This frame stands across a drone's pod just behind the main landing gear. It takes landing load from the keel up to the pod's shells and the wing's mounting plate. Sizes are y from the centre line, positive to the drone's left, and z above the ground, in mm.

- Keel: 6 thick, top at z 232. A 24 high gear block, 72 wide, is bonded to the frame's front.
- Hold floor: 6 thick, underside at z 256, narrowed to 48 where it crosses.
- Wing plate: underside at z 388.
- Shells: 1.3 thick; outside half width 102 at z 316, leaning in 3° above that, and a straight bilge down to 52 at z 222.
- A fuel tank, 128 wide and 110 high with 25 corner radii, slides through over nuts 1.5 proud of the floor.
- Four 8 mm tubes pass at (-88, 350), (84.2, 378) and (±42, 248); hoses and leads at (-85, 326) and (-84, 372).
- A screwdriver must reach through at y ±72, z 298 and 360.
- Load: 1,450 N upward from the gear block. Petrol may spill.
- 40 a year.

The load enters low in the middle and has to go round a large opening, so the piece is a closed ring. I laser-cut it from 12 mm birch plywood and varnish it against petrol. All faces and edges that are glued are first sanded free of char, and masked from the varnish.

The window is 130 wide and runs from z 262 to 376. That leaves the tank about 2.5 mm overhead while it rides over the nuts. The corners have a 26 mm radius, to suit the tank and to avoid a sharp notch in the ring.

Below the window the bar is 30 mm deep, or 24 mm where the floor crosses, but toward the bilge the ring narrows to about 15 mm. There it relies on the shell bonded round it, so a drop test must prove it. A 48.2 mm wide notch seats the floor, and a 24 mm tenon goes through the keel.

The tubes have 8.2 mm holes, the hoses and leads 14 mm, and the screwdriver 5 mm. All of them sit in the ring, clear of the window. The outline follows the shells with a 0.15 mm bond line.

CAD program (build123d, mm):

```python
"""Rear gear frame, seen from the front. The solid's x and y are the brief's y and z, and its rear face lies on z = 0; the variable x runs along the pod, toward the nose."""

from bisect import bisect
from math import hypot, radians, sin, tan
from build123d import *

PLY = 6
THICK_PLY = 9
HEAVY_PLY = 12
POD_WALL = 1.3
GLUE, POD_SEAM = 0.15, 0.25  # bond line; half of the filled seam between the pod's shells
SLOT_PLAY = 0.2
WING_X, WING_Z, INCIDENCE = 10, 433, 2
WING_SEAT_Z = -24  # top of the pod's wing plate
POD_ROWS = ((-905, 77, 390, 34, 358), (-851, 92, 366, 42, 310), (-798, 98, 346, 47, 272), (-736, 101, 330, 50, 243), (-660, 102, 319, 52, 224), (-590, 102, 316, 52, 219),
            (575, 102, 316, 52, 219), (625, 102, 320, 52, 223), (665, 100, 331, 51, 237), (700, 96, 346, 48, 260), (745, 86, 368, 42, 299), (780, 72, 386, 34, 338))
WAIST_Z = 316
DECK_Z = 436
DRAFT = 3
POD_RADII = (12, 14, 16)  # deck edge, chine, belly edge
HOLD_HALF, HOLD_Z, HOLD_R = 65, (262, 374), 26  # the window in the frames, through which cargo and tanks slide
FLOOR_WAIST = 48
KEEL_Z = 226
KEEL_REAR = -600
TENON_W = 24
LANE_D = 14
FUEL_LANE = (-85, 326)
LOOM_LANE = (-84, 372)
LONGERON_D, LONGERONS = 8, ((-88, 350), (-42, 248), (84.2, 378), (42, 248))  # the four tubes
WALL_POST_Y = 72
WALL_POST_Z = (298, 360)
DRIVER_HOLE = 5
MAIN_X = -280
GEAR_BLOCK = (74, 72, 24)
SIDES = (-1, 1)
WING = Pos(WING_X, 0, WING_Z) * Rot(0, -INCIDENCE, 0)
LEAN = tan(radians(DRAFT))


def along(points, x):
    """Height of a polyline at x."""
    points = sorted(points)
    k = min(max(bisect(points, (x,)), 1), len(points) - 1)
    (x0, z0), (x1, z1) = points[k - 1], points[k]
    return z0 + (z1 - z0) * (x - x0) / (x1 - x0)


def faired(rows, x):
    """The values of the rows at x, on curves that never overshoot them."""
    rows = sorted(rows)
    k = min(max(bisect(rows, (x,)), 1), len(rows) - 1)
    step = rows[k][0] - rows[k - 1][0]
    t = (x - rows[k - 1][0]) / step

    def slope(j, i):
        p, q = ((rows[n][i] - rows[n - 1][i]) / (rows[n][0] - rows[n - 1][0]) for n in (max(j, 1), min(j + 1, len(rows) - 1)))
        return 2 * p * q / (p + q) if p * q > 0 else 0

    return [(1 + 2 * t) * (1 - t) ** 2 * rows[k - 1][i] + t * (1 - t) ** 2 * step * slope(k - 1, i) + t * t * (3 - 2 * t) * rows[k][i] + t * t * (t - 1) * step * slope(k, i) for i in range(1, len(rows[0]))]


def side_y(x, z):
    return faired(POD_ROWS, x)[0] - (z - WAIST_Z) * LEAN


def pod_corners(x, seam=POD_SEAM):
    """Half of the pod's section (y, z), from the seam on the deck round to the seam on the belly."""
    _, chine, belly_half, belly = faired(POD_ROWS, x)
    deck_y = side_y(x, DECK_Z) / (1 - LEAN**2)
    return [(seam, DECK_Z - seam * LEAN), (deck_y, DECK_Z - deck_y * LEAN), (side_y(x, chine), chine), (belly_half, belly + belly_half * LEAN), (seam, belly + seam * LEAN)]


def shifted(corners, x, inset):
    """The corners(x) of a surface that lies inset from a lofted one, square to it also where the loft tapers."""
    lines = []
    for k in range(len(corners(x)) - 1):
        a, b = (Vector(p) for p in corners(x)[k : k + 2])
        way = (b - a).normalized()
        inward = Vector(way.Y, -way.X)
        ahead, behind = (Vector(corners(x + d)[k]) + Vector(corners(x + d)[k + 1]) for d in (1, -1))
        move = inward * inset * hypot(1, (ahead - behind).dot(inward) / 4)
        lines.append((a + move, b + move, way))
    meets = [a + u * ((c - a).cross(v).Z / u.cross(v).Z) for (a, _, u), (c, _, v) in zip(lines, lines[1:])]
    return [(p.X, p.Y) for p in (lines[0][0], *meets, lines[-1][1])]


def rounded_line(corners, radii):
    """A line through corners, which are rounded."""
    points, edges = [Vector(p) for p in corners], []
    start = points[0]
    for before, corner, after, radius in zip(points, points[1:], points[2:], radii):
        u, v = (before - corner).normalized(), (after - corner).normalized()
        half = radians(u.get_angle(v)) / 2
        a, b = corner + u * radius / tan(half), corner + v * radius / tan(half)
        edges += [Edge.make_line(start, a), Edge.make_three_point_arc(a, corner + (u + v).normalized() * radius * (1 / sin(half) - 1), b)]
        start = b
    return [*edges, Edge.make_line(start, points[-1])]


def plate(sketch, thickness):
    with BuildPart() as part:
        extrude(sketch, amount=thickness, dir=(0, 0, 1))
    return part.part


def cut_rectangle(x0, x1, y0, y1, radius=0):
    with Locations(((x0 + x1) / 2, (y0 + y1) / 2)):
        if radius:
            RectangleRounded(abs(x1 - x0), abs(y1 - y0), radius, mode=Mode.SUBTRACT)
        else:
            Rectangle(abs(x1 - x0), abs(y1 - y0), mode=Mode.SUBTRACT)


def cut_holes(d, *points):
    with Locations(*points):
        Circle(d / 2, mode=Mode.SUBTRACT)


KEEL_TOP = KEEL_Z + PLY
WING_PLATE_X = (-44, -432)
GEAR_FRAME_X = (MAIN_X - GEAR_BLOCK[0] / 2 - HEAVY_PLY, MAIN_X + GEAR_BLOCK[0] / 2)  # rear faces
FLOOR_Z = HOLD_Z[0] - PLY
WALL_POINTS = [(side * WALL_POST_Y, z) for side in SIDES for z in WALL_POST_Z]


def wing_plate_z(x):
    """Height of the wing plate's underside above the ground."""
    return along([(p.X, p.Z) for p in ((WING * Pos(u, 0, WING_SEAT_Z - THICK_PLY)).position for u in WING_PLATE_X)], x)


def frame_outline(x, lanes, top=None):
    """The room inside the shells at x; with top, the sides run straight on up to that height."""
    inset = POD_WALL + GLUE
    corners = shifted(lambda at: pod_corners(at, 0), x, inset)
    corners[0], corners[-1] = (0, corners[0][1]), (0, corners[-1][1])
    radii = [r - inset for r in POD_RADII]
    if top:
        corners, radii = [(along([p[::-1] for p in corners[1:3]], top), top), *corners[2:]], radii[1:]
    half = rounded_line(corners, radii)
    edges = [*half, *(edge.mirror(Plane.YZ) for edge in half)]
    with BuildSketch() as frame:
        add(Face(Wire(edges + [Edge.make_line(corners[0], (-corners[0][0], top))] if top else edges)))
        if x > KEEL_REAR:
            for side in SIDES:
                cut_rectangle(side * TENON_W / 2, side * 100, 200, KEEL_TOP)
            cut_rectangle(-TENON_W, TENON_W, 200, KEEL_Z)
        cut_holes(LONGERON_D + SLOT_PLAY, *LONGERONS)
        cut_holes(LANE_D, FUEL_LANE, *lanes)
    return frame.sketch


def cut_hold_window(seat, top=HOLD_Z[1]):
    """With a seat of that width for the floor."""
    cut_rectangle(-HOLD_HALF, HOLD_HALF, HOLD_Z[0], top, HOLD_R)
    cut_rectangle(-(seat + SLOT_PLAY) / 2, (seat + SLOT_PLAY) / 2, FLOOR_Z, HOLD_Z[0] + HOLD_R)


x = GEAR_FRAME_X[0]
for_leads = False

top = wing_plate_z(x)
with BuildSketch() as frame:
    add(frame_outline(x, [LOOM_LANE], top))
    cut_hold_window(FLOOR_WAIST, HOLD_Z[1] + 2)
    cut_holes(DRIVER_HOLE, *WALL_POINTS)  # for the screwdriver
    if for_leads:
        cut_rectangle(-18, 18, 383.5, top + 10, 4)

result = plate(frame.sketch, HEAVY_PLY)
```
